- A coloured badge on the outside of a toy robot's forearm; decoration only, but a child will pick at it.
- The forearm is two shells that close on a plane through the badge's long middle line. Datum: that line, x outward.
- Opening in the closed shells: 10.2 mm long, 4.2 mm wide, through a wall from x = −1.7 to 0.3.
- Flat land outside, at x = 0.3: 18.2 × 9.6 mm.
- Room inside: 13.6 × 7.4 mm, down to x = −6.
- It must stay on under a 90 N pull.
- 200,000 a year, two to a robot.

Since the shells close round the opening, the badge can be shaped like a rivet with two heads and be trapped. That saves cement and can't peel.

The outer head is 17 × 8 mm and 1.45 mm thick, with bevelled ends that give a fingernail less to catch. A 10 × 4 mm neck passes the wall with 0.1 mm a side. The inner head, 13 × 6.8 mm and 1.3 mm thick, overlaps the opening by at least 1.3 mm all round.

Under 90 N the neck carries 90 / 40 = 2.3 MPa and the inner head shears at 90 / (28 × 1.3) = 2.5 MPa, both small for ABS.

Blue ABS, injection moulded, needs no paint that could chip. The mould parts along the middle line, where the part is widest, so both heads and the neck come free without slides.

The model, in CadQuery:

```python
"""Forearm insert."""

import cadquery as cq

BADGE = (17, 8)

half = BADGE[0] / 2

badge = (
    cq.Workplane("XY")
    .polyline([(0.35, -half), (1.3, -half), (1.8, 1 - half), (1.8, half - 1), (1.3, half), (0.35, half)])
    .close()
    .extrude(BADGE[1] / 2, taper=1)
)

# caught between the halves
neck = cq.Workplane("XY").center(-0.7, 0).rect(2.6, 10).extrude(2)
flange = cq.Workplane("XY").center(-2.45, 0).rect(1.3, 13).extrude(3.4, taper=1)

result = badge.union(neck).union(flange).mirror("XY", union=True)
```
